Outlet end of a fan carrier for a server bay 65.5 × 62 mm. Measure from the fan's axis and the frame's inner plane, outward; left and right as seen from outside.

The fan starts 1.5 mm inside it. Four rubber pins on a 50 mm square hold it: 6.6 mm head, 1.6 mm thick; 5.2 mm shank through 2 mm of frame; 6 mm collar.

Side plates 1.7 mm thick lie flush in the 65 mm width, from 20 mm below the axis to 15 mm above (left) and 19.5 mm above (right). Behind each, an upright bar, 1.9 mm deep and 1.8 mm wide, must rest at 3.5 mm out, caught against moving sideways. The plates are open between 10 mm ears at top and bottom.

Room outward: 5.5 mm. Keep most of the 57 mm air duct open. Loads: 12.7 N knock, a hand's squeeze. 500,000 a year.

This is a stiff, open ring with snap features, so I mould it in PC-ABS V0, with every pocket open along the pull for a two-plate tool. It measures 65 × 61 × 5.2 mm, or 6.2 mm deep with the rims toward the fan.

The window, 57.6 mm wide and 55.2 mm high, hides at most 1.5 mm of the duct at its top. Each corner has a 7.8 mm seat, which sinks the pin's head and lets it move, and a 2 mm web with a 5.2 mm hole.

Each side is notched for its plate. The bar lies on a rail at 3.5 mm, and a tab outboard of it stands 1.5 mm higher, so the bar cannot leave sideways. The tab's edge is rounded by 1.2 mm to let the bar ride over it.

A rim round each pin reaches 1 mm toward the fan. When a hand squeezes the frame, it stops after 0.5 mm. The carrier's inlet end, which the same plates hook, gives 0.5 mm too. A plate can then slide until the tab holds its bar by only 1.5 − 0.5 − 0.5 = 0.5 mm, but it stays hooked.

CAD program (CadQuery, mm):

```python
"""Outlet frame."""

import math
import cadquery as cq

WALL_DRAFT = 1
PITCH = 50
WIDTH, HEIGHT, FRAME_T, FRAME_CORNER, FRAME_ROUND = 65, 61, 5.2, 7, 0.9  # slides into the server's fan cage
FLOAT_GAP = 1.5  # between frame and fan
BUFFER_D, BUFFER_BORE, BUFFER_GAP = 8.6, 6.6, 0.5  # a rim round each pin stops a squeezed frame before a plate can unhook
WINDOW_X, WINDOW_TOP, WINDOW_BOTTOM, SEAT_BOSS_R = 28.8, 27, -28.2, 5.3
SEAT_D, SEAT_DEPTH, SEAT_WEB = 7.8, 1.6, 2
SEAT_HOLE = 5.2
CORING_D, CORING_AT = 3.4, (29.2, 19.2)  # hollows the wide corner over the lower plate
RAIL_T, TAB_T, TAB_ROUND, PLAY = 3.5, 5, 1.2, 0.2
PLATE_T = 1.7
PLATE_BOTTOM = -20
RIGHT_TOP, LEFT_TOP = 19.5, 15
EAR_H = 10
BAR_T = 1.9
CORNERS = [(x * PITCH / 2, y * PITCH / 2) for y in (1, -1) for x in (-1, 1)]
ON_FLOOR = (True, True, False)

left_top = LEFT_TOP
right_top = RIGHT_TOP

pin, edge = PITCH / 2, WIDTH / 2
sides = ((-1, left_top), (1, right_top))
slope = math.tan(math.radians(WALL_DRAFT))
flare = FRAME_T * slope

frame = (
    cq.Workplane("XY")
    .sketch()
    .rect(WIDTH, HEIGHT)
    .vertices()
    .fillet(FRAME_CORNER)
    .finalize()
    .extrude(FRAME_T, taper=WALL_DRAFT)
    .faces(">Z")
    .edges()
    .fillet(FRAME_ROUND)
)

# window, widening upwards
inner, ledge = pin - SEAT_BOSS_R, PLATE_BOTTOM - 2 * PLAY
window = (
    cq.Workplane("XY")
    .moveTo(0, WINDOW_TOP)
    .lineTo(-inner, WINDOW_TOP)
    .lineTo(-inner, pin)
    .radiusArc((-pin, inner), SEAT_BOSS_R)
    .lineTo(-WINDOW_X, min(left_top, 17.5) - 1)
    .lineTo(-WINDOW_X, ledge)
    .lineTo(-(pin - 2), ledge)
    .radiusArc((-inner, -pin), SEAT_BOSS_R)
    .lineTo(-inner, WINDOW_BOTTOM)
    .lineTo(0, WINDOW_BOTTOM)
    .lineTo(inner, WINDOW_BOTTOM)
    .lineTo(inner, -pin)
    .radiusArc((pin - 2, ledge), SEAT_BOSS_R)
    .lineTo(WINDOW_X, ledge)
    .lineTo(WINDOW_X, min(right_top, 17.5) - 1)
    .lineTo(pin, inner)
    .radiusArc((inner, pin), SEAT_BOSS_R)
    .lineTo(inner, WINDOW_TOP)
    .close()
    .val()
)
window_top = window.offset2D(flare, "intersection")[0].moved(cq.Location((0, 0, FRAME_T)))
frame = frame.cut(cq.Workplane(obj=cq.Solid.makeLoft([window, window_top])))

for side, top in sides:
    middle, high = (top + PLATE_BOTTOM) / 2, top - PLATE_BOTTOM
    slot_x, slot_y = 2 * (PLATE_T + PLAY / 2), high + 2 * PLAY
    slot = (
        cq.Workplane("XY", origin=(side * edge, middle, 0))
        .rect(slot_x, slot_y)
        .workplane(offset=FRAME_T)
        .rect(slot_x + 2 * flare, slot_y + 2 * flare)
        .loft()
    )
    rail = cq.Workplane("XY", origin=(side * edge, middle, RAIL_T)).box(
        2 * (PLATE_T + BAR_T + PLAY), high + 3 * PLAY, FRAME_T, centered=ON_FLOOR
    )
    tab = (
        cq.Workplane("XY", origin=(side * (edge - PLATE_T / 2), middle, 0))
        .rect(PLATE_T, high - 2 * EAR_H - 2 * PLAY)
        .extrude(TAB_T, taper=WALL_DRAFT)
        .faces(">Z")
        .edges(">X" if side > 0 else "<X")
        .fillet(TAB_ROUND)
    )
    tab_foot = cq.Workplane("XY", origin=(side * (edge - PLATE_T), middle, 0)).box(
        1, high - 2 * EAR_H - 4 * PLAY, RAIL_T, centered=ON_FLOOR
    )
    frame = frame.cut(slot).cut(rail).union(tab.union(tab_foot))

for diameter, depth in ((SEAT_D, SEAT_DEPTH), (SEAT_HOLE, SEAT_DEPTH + SEAT_WEB)):
    seat = cq.Solid.makeCone(
        diameter / 2, diameter / 2 + depth * slope, depth, cq.Vector(0, 0, FRAME_T - depth)
    )
    for x, y in CORNERS:
        frame = frame.cut(cq.Workplane(obj=seat.moved(cq.Location((x, y, 0)))))

# room for the pins' collars
collars = (
    cq.Workplane("XY")
    .pushPoints(CORNERS)
    .circle(BUFFER_BORE / 2)
    .extrude(FRAME_T - SEAT_DEPTH - SEAT_WEB)
)
buffers = (
    cq.Workplane("XY", origin=(0, 0, BUFFER_GAP - FLOAT_GAP))
    .pushPoints(CORNERS)
    .circle(BUFFER_D / 2)
    .circle(BUFFER_BORE / 2)
    .extrude(FLOAT_GAP - BUFFER_GAP)
)
frame = frame.cut(collars).union(buffers)

coring = cq.Solid.makeCone(
    CORING_D / 2,
    CORING_D / 2 - 0.2,
    RAIL_T,
    cq.Vector(math.copysign(CORING_AT[0], left_top - right_top), CORING_AT[1], 0),
)
frame = frame.cut(cq.Workplane(obj=coring))

result = frame
```
